In the shoulder joint of a robot arm, a servo motor drives a reducer directly. This part joins motor, reducer and arm casting on one axis. Measure from the motor's face.

- Motor: 70 mm pilot, 2.5 mm long; four M6 screws on a 90 mm circle, at 45° to the pin line, entering from the motor side.
- Arm: a seat level with the motor's face, in a 138.2 mm bore. Twelve M6 threads on a 125 mm circle start 15° from the pin line. Two 6 mm pins stand 7 mm out of the seat on that circle, at 0° and 180°; the second is a diamond pin with a collar 8 mm across and 1 mm thick.
- Reducer: its back must lie 8 mm from the motor's face. It has an 82 mm centring bore, 3 mm deep, and its screws pass through to the arm. An O-ring in its back, 104 mm inside, seals on this part.

Peak torque from reducer to arm is 459 N m. The motor's shaft is sealed; reducer grease must not leak out past its face. Quantity: 300 a year.

Alignment between motor and reducer matters most, so both centring diameters belong to one turned ring. I start from hollow C45 bar, since the middle is open anyway.

The ring is 8 mm thick, with a 70 mm bore for the motor and an 81.98 mm spigot for the reducer. The spigot is 2.8 mm long and so cannot bottom in its 3 mm bore.

Steel gives the four motor screws sound threads in that thickness. The twelve reducer screws pass through 6.6 mm holes and clamp the ring to the arm. Peak torque puts 459 / 0.0625 / 12 = 612 N on each; at 9 kN preload and 0.15 friction, each holds 1.35 kN.

Two reamed 6 mm holes take the pins, and a recess 1.2 mm deep clears the collar. An O-ring groove round the motor pilot, inside the screw circle, stops grease that creeps past the pilot. The four motor threads run right through the ring and open inside the reducer's O-ring, so their screws must go in with medium thread locker, which seals them. Blackening finishes it.

The model, in FreeCAD:

```python
"""J2 motor adapter."""

import math
import FreeCAD as App
import Part
from FreeCAD import Vector

CLEAR = {2.5: 2.9, 3: 3.4, 4: 4.5, 5: 5.5, 6: 6.6, 8: 9.0}  # ISO 273 medium
LEAD_IN = 0.5
FIT = 0.02  # the play of a spigot, shaft or bearing ring that slides into its seat
PIN_COLLAR = 8
PIN_COLLAR_T = 1
MOTOR_PILOT, MOTOR_PCD = 70, 90
GEAR_FLANGE, GEAR_PILOT, GEAR_LENGTH = 138, 82, 57
GEAR_FIXED = (125, 6, 12)
PILOT_LENGTH = 2.8
O_RING_CORD, O_RING_GROOVE = 1.5, (2, 1.15)
MOTOR_O_RING = 74  # where a motor's face is the back wall of a reducer's grease room


def ring(d, count, first=0):
    return [(d / 2 * math.cos(a), d / 2 * math.sin(a)) for a in (math.radians(first + 360 * k / count) for k in range(count))]


def chamfered(profile):
    """A lathe profile of (radius, z) or (radius, z, chamfer), with its chamfers drawn."""
    points = []
    for before, p, after in zip([profile[-1], *profile], profile, [*profile[1:], profile[0]]):
        corner = Vector(p[0], 0, p[1])
        if len(p) > 2:
            for q in (before, after):
                points.append(corner + (Vector(q[0], 0, q[1]) - corner).normalize() * p[2])
        else:
            points.append(corner)
    return points


def turn(profile):
    """Revolves a lathe profile about z."""
    points = chamfered(profile)
    section = Part.Face(Part.makePolygon([*points, points[0]]))
    return section.revolve(Vector(0, 0, 0), Vector(0, 0, 1), 360)


def bores(d, depth, at):
    """Round holes from the underside up to a depth."""
    return [Part.makeCylinder(d / 2, depth + 1, Vector(x, y, -1)) for x, y in at]


J2_OUTPUT = 104
J2_DOWELS = ring(GEAR_FIXED[0], 2)  # the arm's two pins, at 0° and 180°
J2_SEAT = J2_OUTPUT - GEAR_LENGTH - 8  # under the motor adapter
J2_BACK = J2_OUTPUT - GEAR_LENGTH
ADAPTER_T = J2_BACK - J2_SEAT
ADAPTER_PROFILE = [
    (MOTOR_PILOT / 2, 0, LEAD_IN),
    ((GEAR_FLANGE - FIT) / 2, 0, LEAD_IN),
    ((GEAR_FLANGE - FIT) / 2, ADAPTER_T, 0.3),
    ((GEAR_PILOT - FIT) / 2, ADAPTER_T),
    ((GEAR_PILOT - FIT) / 2, ADAPTER_T + PILOT_LENGTH, LEAD_IN),
    (MOTOR_PILOT / 2, ADAPTER_T + PILOT_LENGTH, 0.3),
]

# O-ring groove
groove_middle = MOTOR_O_RING + O_RING_CORD
groove = Part.makeCylinder((groove_middle + O_RING_GROOVE[0]) / 2, O_RING_GROOVE[1] + 1, Vector(0, 0, -1))
groove = groove.cut(Part.makeCylinder((groove_middle - O_RING_GROOVE[0]) / 2, O_RING_GROOVE[1] + 3, Vector(0, 0, -2)))

ADAPTER_CUTS = [
    groove,
    *bores(6, ADAPTER_T + 1, ring(MOTOR_PCD, 4, 45)),  # motor screws, M6
    *bores(CLEAR[6], ADAPTER_T + 1, ring(GEAR_FIXED[0], GEAR_FIXED[2], 15)),  # reducer screws
    *bores(PIN_COLLAR + 0.5, PIN_COLLAR_T + 0.2, [J2_DOWELS[1]]),  # the diamond pin is the one at 180°
    *bores(6, ADAPTER_T + 1, J2_DOWELS),  # dowels
]

piece = turn(ADAPTER_PROFILE)
for cutter in ADAPTER_CUTS:
    piece = piece.cut(cutter)

result = piece
Part.show(result)
```
